A robot vacuum carries its water tank underneath on two pegs. We need the part that grips each peg, 120,000 a year.

Datum is the chassis face that the tank seats against. Above it is a blind socket, 16.0 mm in diameter at the face and 10 mm deep. It narrows by 0.6° a side and has a 1 mm corner radius at its end. The peg is 11.0 mm in diameter at the face and 8.5 mm long, narrows by 1° a side and has a 0.8 mm chamfer at its tip. Both share one axis.

The full tank weighs about 0.35 kg. The pair must hold it against a 15 N pull when wet, yet let go at no more than 50 N by hand. The peg must go fully home every time, with no air trapped behind it, and the tank must seat on the chassis face. Expect daily use in water.

The part must hold by friction, survive water and vent a blind hole. EPDM suits standing water, and the shape presses in a simple mould.

The outside tapers from 16.5 to 16.3 mm, about 0.26 mm a side over the socket, so it stays put when the peg leaves. A short bead grips hardest: 10.6 mm in diameter, from 1.6 to 3.6 mm up the bore, where the peg measures 10.9 mm. Together the two fits squeeze the rubber by about 0.4 mm a side. Beyond the bead the bore opens to 11.2 mm and more, and the mouth is 12.4 mm to guide the peg in.

Six flutes of 3.5 mm diameter run the full length and let the air out. They leave six lands about 2.1 mm wide at the bead and at least 1.8 mm of rubber behind, except at the rounded inner end, where it thins to 0.8 mm.

At 9.6 mm long it stops 0.4 mm short of the face, so the tank seats on plastic. Holding and release force are to be tested.

CAD program (build123d, mm):

```python
"""Grommet. Its mouth is on z = 0, 0.4 mm above the chassis face, and +z points up into the socket."""

from math import radians, tan
from build123d import *

CORNER_R = 1
GROMMET_L = 9.6
FLUTES, FLUTE_D, FLUTE_R = 6, 3.5, 4.6  # in a grommet's bore: number, diameter and pitch radius


class Post(BasePartObject):
    """A round post or cored hole of diameter d at z[0] that narrows by its draft toward z[1]."""

    def __init__(self, d, z, draft=0.0, mode=Mode.ADD):
        height, foot = abs(z[1] - z[0]), Plane((0, 0, z[0]), (1, 0, 0), (0, 0, z[1] - z[0]))
        post = Solid.make_cone(d / 2, d / 2 - height * tan(radians(draft)), height, foot) if draft else Solid.make_cylinder(d / 2, height, foot)
        super().__init__(post, mode=mode)


def outline(points, plane=Plane.XY):
    """A flat face through the points; a third number rounds that corner."""
    face = Face(Wire.make_polygon([p[:2] for p in points]))
    for p in (p for p in points if len(p) > 2):
        face = face.fillet_2d(p[2], [face.vertices().sort_by_distance((*p[:2], 0))[0]])
    return plane * (face if face.normal_at().Z > 0 else -face)


def section(*points):
    """A half section (r, z) to revolve about z."""
    return outline(points, Plane.XZ)


with BuildPart() as grommet:  # a bead in its bore grips the tank's peg
    revolve(section((6.2, 0), (8.25, 0), (8.15, GROMMET_L, CORNER_R), (5.7, GROMMET_L), (5.6, 4.4), (5.3, 3.6), (5.3, 1.6)), Axis.Z)
    with PolarLocations(FLUTE_R, FLUTES):  # flutes let the air out of the blind socket as the peg enters
        Post(FLUTE_D, (0, GROMMET_L), mode=Mode.SUBTRACT)

result = grommet.part
```
